A panel turning in a cabinet's 2250 mm wide opening leaves a 7 mm gap along its lower edge, which has to be covered with 18 mm of lead before the X-ray beam comes on. This carrier holds that lead on its rear. Sizes count from the middle of the opening's lower edge, downward, with the shutter open. Two air cylinders, 650 mm to each side, lift it by 50 mm, pushing 1178 N each; each takes two M8 screws 110 mm apart, 188 down. A switch beside each cylinder, 97 mm toward the same end and 138 down, must see steel only when the shutter is shut. A fixed hood, 462 mm wide and centred, reaches 157 mm behind the carrier's front plane and blocks the straight way. Shutters at the opening's ends run 30 mm behind that plane. One a cell, twelve a year.

A straight bar would run into the hood, so the carrier goes round it. I cut it from 8 mm S235 and bend it into a hat shape in the middle: 474 mm wide inside and 163 mm deep. That clears the hood by 6 mm on three sides. The bends have an inside radius of 12 mm, one and a half thicknesses.

The bar is 120 mm high and starts 3 mm below the opening's edge. After the 50 mm lift it stands 47 mm inside the opening, so it laps the panel by 40 mm. At 2390 mm it reaches 70 mm past each end, where the end shutters pass behind. Steel and lead together are 26 mm, which leaves them 4 mm.

Two tabs, 140 mm wide, run down to the cylinders' screws. A 20 mm high finger on each reaches past the switch's line and covers it only in the shut position.

With its lead the shutter weighs about 90 kg, or 0.9 kN against 2.4 kN of push.

The model, in CadQuery:

```python
"""Sill shutter."""

import cadquery as cq

LEAD = 18
COVER_SHEET = 3
OPENING_WIDE = 2250
TABLE_BAY = 420
HOOD_DEEP = 161
SHUTTER_WIDE = 120
SHUTTER_BACK = 8
SHUTTER_CLEAR = 3
SHUTTER_LAP = 70
SHUTTER_GAP = 4
SHUTTER_SPAN, SHUTTER_BUMP, SHUTTER_BEND, SHUTTER_TAB, SHUTTER_SCREWS = 1300, 6, 12, 140, 110  # between two cylinders; round the table's hood
YOKE = (146, 20, 60)
YOKE_AT = 188
SHUTTER_SWITCH_U = 97
CLEAR = {3: 3.4, 4: 4.5, 5: 5.5, 6: 6.6, 8: 9, 10: 11, 12: 13.5, 16: 17.5, 20: 22}


def row(pitch, count):
    return [(k - (count - 1) / 2) * pitch for k in range(count)]


HOOD_WIDE = TABLE_BAY + 2 * (LEAD + COVER_SHEET)
LONG_SHUTTER = OPENING_WIDE + 2 * SHUTTER_LAP
SHUTTER_EDGE, SHUTTER_SPOTS = SHUTTER_CLEAR + SHUTTER_WIDE, [(u, YOKE_AT) for u in row(SHUTTER_SCREWS, 2)]
BUMP_HALF, BUMP_DEEP = HOOD_WIDE / 2 + SHUTTER_BUMP, HOOD_DEEP + SHUTTER_BUMP - SHUTTER_GAP


def shutter_tabs(tabs):
    """A tab to each cylinder's yoke; a finger on the tab covers its switch when the shutter is shut."""
    top = YOKE_AT + YOKE[1] / 2
    finger = SHUTTER_SWITCH_U + 15
    return (
        cq.Workplane("XY")
        .pushPoints([(x, (top + SHUTTER_EDGE) / 2) for x in tabs])
        .rect(SHUTTER_TAB, top - SHUTTER_EDGE)
        .extrude(SHUTTER_BACK)
        .pushPoints([(x + finger / 2, YOKE_AT) for x in tabs])
        .rect(finger, YOKE[1])
        .extrude(SHUTTER_BACK)
        .pushPoints([(x + u, v) for x in tabs for u, v in SHUTTER_SPOTS])
        .circle(CLEAR[8] / 2)
        .cutBlind(SHUTTER_BACK)
    )


def round_the_hood(out_by):
    """The space behind the sill's shutter, out to a distance from its front face."""
    flank = BUMP_HALF + out_by
    half = [(LONG_SHUTTER / 2, -10), (LONG_SHUTTER / 2, out_by), (flank, out_by), (flank, BUMP_DEEP + out_by)]
    return (
        cq.Workplane("XZ", origin=(0, SHUTTER_EDGE, 0))
        .polyline(half + [(-x, z) for x, z in half[::-1]])
        .close()
        .extrude(SHUTTER_WIDE)
        .edges("|Y")
        .filter(lambda e: abs(e.Center().z - out_by) < 0.01 and abs(abs(e.Center().x) - flank) < 0.01)
        .fillet(SHUTTER_BEND + SHUTTER_BACK - out_by)
        .edges("|Y and >Z")
        .fillet(SHUTTER_BEND + out_by)
    )


shutter = round_the_hood(SHUTTER_BACK).cut(round_the_hood(0))
shutter = shutter.union(shutter_tabs(row(SHUTTER_SPAN, 2)))

result = shutter
```
